- Lets a user read a microscope stage's front-to-back position to 0.1 mm.
- Datum: x from the light axis to the right, y from the middle of the base's recess, z from the moving plate's top.
- Fixed base: a recess 11.7 mm wide starts at x 41, with its seat facing down at z −16.5. Its side walls end at x 52, the seat at x 62. M3 tapped holes at x 49 and 57, reached from below.
- Moving plate: right edge at x 87.5, underside at z −16, sliding 51 mm in y. Millimetre marks run along its top edge.
- Slide holder: sweeps over the part with its underside at z 0.2. Its right edge reaches x 103.
- The reading line for zero is at y −4.5.
- No working load, but hands and cloths brush it; wiped with 70% ethanol.
- 800 a year.

The reading edge must come up beside the plate from a seat underneath it, so the part is an L-shaped bracket. Milling it in one piece from 6061-T6 cuts the seat and the reading edge in one set-up. It is then anodised black, which leaves the marks as dark as the face around them and hard to read to 0.1 mm, so they are filled with white epoxy ink afterwards, and the face is wiped clean before the ink cures. The moving plate's designer is asked to have its millimetre marks filled white too, as both must be seen to tell which lines coincide. Hands and cloths brush the part, and sharp edges would scratch and snag them, so the upright's six outer edges have a 0.5 mm chamfer, cut before anodising. The edge along the marks stays sharp: a chamfer there would widen the gap between the two rows of marks from 0.3 to 0.8 mm. The remaining edges are only deburred.

The arm is 11.5 mm wide, so the 11.7 mm recess squares it up only roughly. With 0.1 mm of play at its end and 0.2 mm at the outer screw, 12 mm away, it can turn 1.4° and carry the marks 1 mm off. It must therefore be screwed down with a 0.3 mm feeler between the upright and the plate's edge. Its top passes 0.5 mm below the plate. It is 4 mm thick where it leaves the base, where a hand that catches the end has the longest lever, and 2.5 mm thick beyond x 78. The stress is highest across the outer screw's hole, which leaves 8.1 mm of the arm's width: 50 N down on the end, 38.5 mm away, gives 89 MPa there, 73 MPa at the step and 55 MPa at the base's edge, all far below the 276 MPa at which 6061-T6 yields.

The upright's inner face is at x 87.8, leaving 0.3 mm to the moving edge, and its top is level with the plate, 0.2 mm below the slide holder. Over the last 15 mm of its travel to the right, the holder can hide the marks; the user then brings it back to the left to read them, which leaves y as it was. Eleven marks at 0.9 mm pitch span 9 mm, so the one that coincides with a millimetre line gives the tenths.

The part in build123d (millimetres):

```python
"""Y vernier."""

from math import radians, tan
from build123d import *

M3_CLEAR = 3.4
TICK_DEPTH, TICK_ANGLE, TICK_LENGTHS = 0.12, 60, (4, 3, 2)
Y_VERNIER_ZERO = -29
VERNIER_STEPS, VERNIER_PITCH = 10, 0.9
VERNIER_Y, VERNIER_W, VERNIER_IN, VERNIER_OUT = -24.5, 11.5, 87.8, 95.5
ARM_END = 45
ARM_SCREWS = (49, 57)
ARM_Z, ARM_STEP = -20.5, 78  # the arm is thicker at its root
WING_Z = -16.5
BASE_Z = -19
UPRIGHT_CHAMFER = 0.5


def ticks(steps, pitch):
    """Place and length of each tick: long at the tens, middling at the fives."""
    return [(i * pitch, TICK_LENGTHS[(i % 10 > 0) + (i % 5 > 0)]) for i in range(steps + 1)]


def graduation(steps, pitch):
    """V grooves in a row along x, reaching from the edge toward +y."""
    half = TICK_DEPTH * tan(radians(TICK_ANGLE / 2))
    with BuildPart() as marks:
        for length in TICK_LENGTHS:
            with BuildSketch(Plane.XZ):
                with Locations([(x, 0) for x, long in ticks(steps, pitch) if long == length]):
                    Polygon((-half, 0), (0, -TICK_DEPTH), (half, 0), align=None)
            extrude(amount=-length)
    return marks.part


with BuildPart() as vernier:
    with BuildSketch(Plane.XZ):
        Polygon((ARM_END, ARM_Z), (ARM_STEP, ARM_Z), (ARM_STEP, BASE_Z), (VERNIER_OUT, BASE_Z), (VERNIER_OUT, 0),
                (VERNIER_IN, 0), (VERNIER_IN, WING_Z), (ARM_END, WING_Z), align=None)
    extrude(amount=VERNIER_W / 2, both=True)
    # Hands and cloths brush the upright's six outer edges; the one along the marks stays sharp
    chamfer(vernier.edges().sort_by(Axis.X)[-6:], UPRIGHT_CHAMFER)
    with Locations([(x, 0) for x in ARM_SCREWS]):
        Hole(M3_CLEAR / 2, -2 * BASE_Z)
    # The marks are filled with white epoxy ink after anodising
    with Locations(Location((VERNIER_IN, Y_VERNIER_ZERO - VERNIER_Y + VERNIER_STEPS * VERNIER_PITCH, 0), -90)):
        add(graduation(VERNIER_STEPS, VERNIER_PITCH), mode=Mode.SUBTRACT)

result = vernier.part
```
